A seat's leg telescopes in a plastic tube. This pin crosses both and holds the chosen length; pressing a button at the back pushes it forward to free the leg.

Depths are measured backward from the tube's front face.
- Tube's front wall: 0 to 3.4, with a hole made to suit.
- Leg: a channel 14.2 mm wide with its floor at 10. Round seats are sunk in it to 15.5, and a slot runs on through the leg, 6.3 wide at the seats and 6.6 at the back.
- Partition of the tube: 33.8 to 36.7, with a notch 6.3 wide that bears on the pin from above.
- Button: begins at 56.5; its blind hole, 5.95 wide for a press fit, ends at 65.3. A spring pulls it back with 6 N. Stroke 7 mm.
- The leg pushes up with 736 N, twice that in a hard sit.
- Rain and dust; 40,000 a year.

The pin is a beam: the leg pushes up between the front wall and the partition. With 736 N at 12.8 mm depth, the partition takes about 243 N and the wall the rest. Where the shank begins, that bends it with 243 × 19.7 = 4.8 N m. At 6 mm diameter this gives 225 MPa, or 450 in a hard sit, so I use hardened 23MnB4, plated. It is headed from thicker wire, with the shank extruded, as so thick a head could not be upset from 6 mm wire.

The plastic needs more width than the shank gives. The head is 13 mm across and 15.5 long, the distance from the seat's floor to the tube's front. The shank's root widens to 6.6 mm, though, and meets the edges of the 6.3 mm slot, so the head stops about 0.2 mm short of the floor and stands that far proud of the tube. This does no harm, as it still sits 5.3 mm deep in the seat. The chamfer on the head's front edge takes 0.4 mm of the front wall, which then bears 493 / (13 × 3.0) = 13 MPa.

Pushed forward by 7 mm, the head's underside stands 1.5 mm clear of the channel's floor, and the leg slides past on the shank.

A cup in the head, 9 mm wide and 10 deep, takes out about 5 g. The shank's tip is chamfered to enter the button.

CAD program (build123d, mm):

```python
"""Lock pin. The underside of the head lies on z = 0, and z points to the tube's front.

MID and the values ending in _Y count forward from the knee pin, 13.5 mm behind the tube's front face.
"""

from functools import cache
from build123d import *

TUBE_D, MID = 61, -17  # depth and middle of the tube's oval section
KNOB_Y = -43
KNOB_HOLE = 8.8
LOCK_D, LOCK_HEAD_D, LOCK_SEAT_Y = 6, 13, -2
LOCK_CUP_D, LOCK_CUP_H = 9, 10  # the head is hollow
TUBE_FRONT = MID + TUBE_D / 2
LOCK_HEAD_L = TUBE_FRONT - LOCK_SEAT_Y
LOCK_SHANK_L = LOCK_SEAT_Y - KNOB_Y + KNOB_HOLE - 0.02


@cache
def outline(*corners):
    """A face through corners (x, y) or (x, y, radius)."""
    with BuildSketch() as face:
        turn = sum(a[0] * b[1] - a[1] * b[0] for a, b in zip(corners, corners[1:] + corners[:1]))
        Polygon(*[c[:2] for c in (corners if turn > 0 else corners[::-1])], align=None)
        for x, y, *r in corners:
            if r:
                fillet(face.vertices().sort_by_distance((x, y, 0))[0], r[0])
    return face.sketch


def turned(*corners):
    """A round body from its half section (radius, z)."""
    with BuildPart() as body:
        with BuildSketch(Plane.XZ):
            add(outline(*corners))
        revolve(axis=Axis.Z)
    return body.part


def lock_pin_section():
    r, head = LOCK_D / 2, LOCK_HEAD_D / 2
    cup, floor = LOCK_CUP_D / 2, LOCK_HEAD_L - LOCK_CUP_H
    return [(0, -LOCK_SHANK_L), (r - 0.4, -LOCK_SHANK_L), (r, -LOCK_SHANK_L + 0.7), (r, -0.3), (r + 0.3, 0), (head - 0.5, 0), (head, 0.5),
            (head, LOCK_HEAD_L - 0.6), (head - 0.6, LOCK_HEAD_L), (cup, LOCK_HEAD_L), (cup, floor + 0.8), (cup - 1, floor), (0, floor)]


result = turned(*lock_pin_section())
```
